We need a cap that does two jobs on the seabed trencher. On 23 pivots it keeps a 50 mm pin from sliding out of its lugs: the pin's end is flush with the lug, whose bore is 50 mm. On 16 cable rollers it keeps the roller on its fixed 58 mm axle. The roller's bore is 58.6 mm, and its end has a recess 72 mm across that reaches 20 mm past the axle's end.

Pin and axle both have an M12 thread in the middle of the end face. The bolt's head, 7.5 mm high, must stay inside the recess so that the cable can't catch it. A cable dragging along a roller can push it outward with about 4 kN. Everything lives in sea water and is taken apart on deck. That makes 39 a year, and I want one part for both jobs.

One plain disc serves both places, so there is a single spare to carry. The recess sets the outside: 70 mm would leave 1 mm all round inside 72. That is 0.05 mm too little: the disc can sit 0.75 mm off centre on its bolt and the roller 0.3 mm off on its axle, so the two could rub. The outside is therefore 68 mm, which leaves 0.95 mm at worst. That still laps the 50 mm lug bore by 9 mm, and the roller's 58.6 mm bore by 4.7 mm.

It is 10 mm thick. With the bolt's 7.5 mm head the stack is 17.5 mm, which stays 2.5 mm below the roller's rim. The 4 kN push lifts the disc off the axle's end, and only the bolt's 18 mm head holds it. Round the head it shears at 4,000 N / (π × 18 × 10 mm) = 7 MPa. Bending across the hole is harder on it: half the push acts 20 mm from the middle, and 2,000 N × 20 mm / ((68 − 13.5) × 10² / 6 mm³) = 44 MPa. 316 yields at about 200 MPa, so strength doesn't decide anything.

The hole is 13.5 mm, the normal clearance for M12. With the outside at 68 mm nothing needs a tighter fit, because the bolt only clamps.

The discs are laser-cut from 316 plate, tumbled to take off the sharp edges, and passivated. Paint would be scraped off at the first service. At 39 pieces, turning each from bar would only add work.

The model, in CadQuery:

```python
"""Link pin cap."""

import cadquery as cq

CLEAR = {3: 3.4, 4: 4.5, 5: 5.5, 6: 6.6, 8: 9, 10: 11, 12: 13.5, 16: 17.5, 20: 22, 24: 26}  # ISO 273
LINK_PIN = {"d": 50, "thread": 12}
CAP_RIM = 9  # past the pin all round; with 10 the cap could rub in a roller's recess
CAP_T = 10

pin = LINK_PIN

result = (
    cq.Workplane("XY")
    .circle(pin["d"] / 2 + CAP_RIM)
    .circle(CLEAR[pin["thread"]] / 2)
    .extrude(CAP_T)
)
```
